The rear half of a small robot's head closes against the face at a vertical seam and clamps the neck between them. The face's edge there is an oval of 31 by 33 mm, with a crest 9 mm wide up to 17.6 mm above the middle and 7.6 mm round ears, which are centred 1 mm above the middle and stand out 2.2 mm. From the face, two 3.9 mm spigots reach 2.1 mm behind the seam, 13 mm apart and 5 mm below the middle; they are bored for 2 mm screws, 8 mm long, which should bite at least 5 mm. The neck is a plate 1.5 mm thick, just behind the seam, and leaves through the floor at a width of 14 mm. A light's lead goes straight out at the back, 4.5 mm above the middle, with a plug of 7.6 by 2.5 mm. An infrared receiver, 7 mm wide and 7.5 mm long, is taped on top. Allow 24 mm of depth; output is 3,000 a year.

Matching the face means a thin domed shell, so this is an ABS moulding with a 1.5 mm wall, parted at the seam and 20 mm deep.

Two bosses of 7.6 mm run forward from the dome and stop 1.5 mm behind the seam, where they press on the neck plate. Each has a 4 mm socket, 0.8 mm deep, for a spigot. Behind it a 1.5 mm floor carries the screw's head, 3.8 mm from the seam, so an 8 mm screw bites 6.3 mm into the face. The screws are reached through 4.9 mm wells from the back, which the cavity forms.

A notch in the floor, 14.6 mm wide and 1.7 mm deep, lets the neck out. It opens at the seam, so the core makes it. The slot for the lead is a little larger than the plug, which can thus be threaded through ready-made. The crest carries on 9 mm back from the seam as a seat for the receiver.

CAD program (CadQuery, mm):

```python
"""Head back."""

import math
import cadquery as cq

CLEARANCE = 2.3
HEAD_WALL = 1.5
SKULL_ROWS = [(0, 15.5, 16.5, 0), (5, 15, 16, 0), (10, 13.6, 14.4, 0), (15, 10.6, 11.2, 0), (20, 5, 5.4, 0)]
CREST_W, CREST_TOP, CREST_L = 9, 17.6, 9
EAR_D, EAR_H, EAR_Z = 7.6, 2.2, 1
HEAD_SCREWS = [(-6.5, -5), (6.5, -5)]
HEAD_PILOT, HEAD_PILOT_IN = 4, 0.8  # diameter and depth of the sockets for the face's two spigots, which pass through the neck plate and enter 0.6
LIGHT_SLOT = (8.6, 3.4)  # passes the light's plug
NECK_W = 14
NECK_T = 1.5
HEAD_SEAT = NECK_T + HEAD_PILOT_IN + HEAD_WALL  # of the screws' heads
LIGHT_PADS = [(-1.1, 4.5), (1.1, 4.5)]


def front(y):
    """A workplane in x and z at y; extrusions from it run toward -y."""
    return cq.Workplane("XZ", origin=(0, y, 0))


def head_form(rows, inset=0, past=0):
    """One half of the head, from the seam; with an inset it is the room inside, and runs past the seam."""
    sections = []
    for k, (y, a, b, z) in enumerate(rows):
        before, after = rows[max(k - 1, 0)], rows[min(k + 1, len(rows) - 1)]
        last = k == len(rows) - 1
        wall = inset * (0.55 if last else math.hypot(1, (before[1] - after[1]) / (before[0] - after[0])))
        y = y - inset * last - past * (k == 0)
        sections.append(
            cq.Wire.makeEllipse(a - wall, b - wall, cq.Vector(0, y, z), cq.Vector(0, -1, 0), cq.Vector(1, 0, 0))
        )
    return cq.Workplane(obj=cq.Solid.makeLoft(sections))


def crest():
    low, end_low, end_top = 15.1, 13.6, CREST_TOP - 1
    middle, end_middle = (low + CREST_TOP) / 2, (end_low + end_top) / 2
    return (
        front(0)
        .center(0, middle)
        .rect(CREST_W, CREST_TOP - low)
        .workplane(offset=-CREST_L)
        .center(0, end_middle - middle)
        .rect(CREST_W - 2 * 0.8, end_top - end_low)
        .loft(ruled=True)
    )


def ears(inset=0):
    """The halves of the two round ears that lie on one side of the seam; with an inset, the room inside them."""
    r, tip = EAR_D / 2 - inset, SKULL_ROWS[0][1] + EAR_H - inset
    rim = tip - 0.04 * r
    section = (
        cq.Sketch()
        .polygon([(tip, 0), (rim, r), (-rim, r), (-tip, 0), (tip, 0)])
        .vertices(">Y")
        .fillet(0.3 * r)
    )
    return (
        cq.Workplane("XZ", origin=(0, 0, EAR_Z))
        .placeSketch(section)
        .revolve(180, (0, 0, 0), (-1, 0, 0))
    )


def head_bosses(rows, d, y0, y1):
    bosses = front(y0).pushPoints(HEAD_SCREWS).circle(d / 2).extrude(y0 - y1, taper=1)
    return bosses.intersect(head_form(rows, HEAD_WALL / 2))


def screw_wells():
    return front(21).pushPoints(HEAD_SCREWS).circle(4.9 / 2).extrude(21 - HEAD_SEAT, taper=1)


def light_slot():
    """The slot for the light's lead."""
    (w, h), z = LIGHT_SLOT, LIGHT_PADS[0][1]
    slot = cq.Sketch().rect(w + 0.2, h + 0.2).vertices().fillet(0.8)
    return cq.Workplane("XZ", origin=(0, 21, z)).placeSketch(slot).extrude(21 - 15, taper=3.5)


def holes(d, y0, y1):
    return front(y1).pushPoints(HEAD_SCREWS).circle(d / 2).extrude(y1 - y0)


def neck_notch():
    return (
        cq.Workplane("ZX", origin=(0, 0, -15))
        .rect(6, NECK_W + 0.6)
        .extrude(NECK_T + 0.2, taper=3)
    )


def make_head_back():
    return (
        head_form(SKULL_ROWS)
        .union(crest())
        .union(ears())
        .cut(head_form(SKULL_ROWS, HEAD_WALL, 0.5))
        .cut(ears(HEAD_WALL))
        .union(head_bosses(SKULL_ROWS, 7.6, 20, NECK_T))
        .cut(screw_wells())
        .cut(light_slot())
        .cut(holes(HEAD_PILOT, NECK_T, NECK_T + HEAD_PILOT_IN))
        .cut(holes(CLEARANCE, NECK_T, HEAD_SEAT))
        .cut(neck_notch())
    )


result = make_head_back()
```
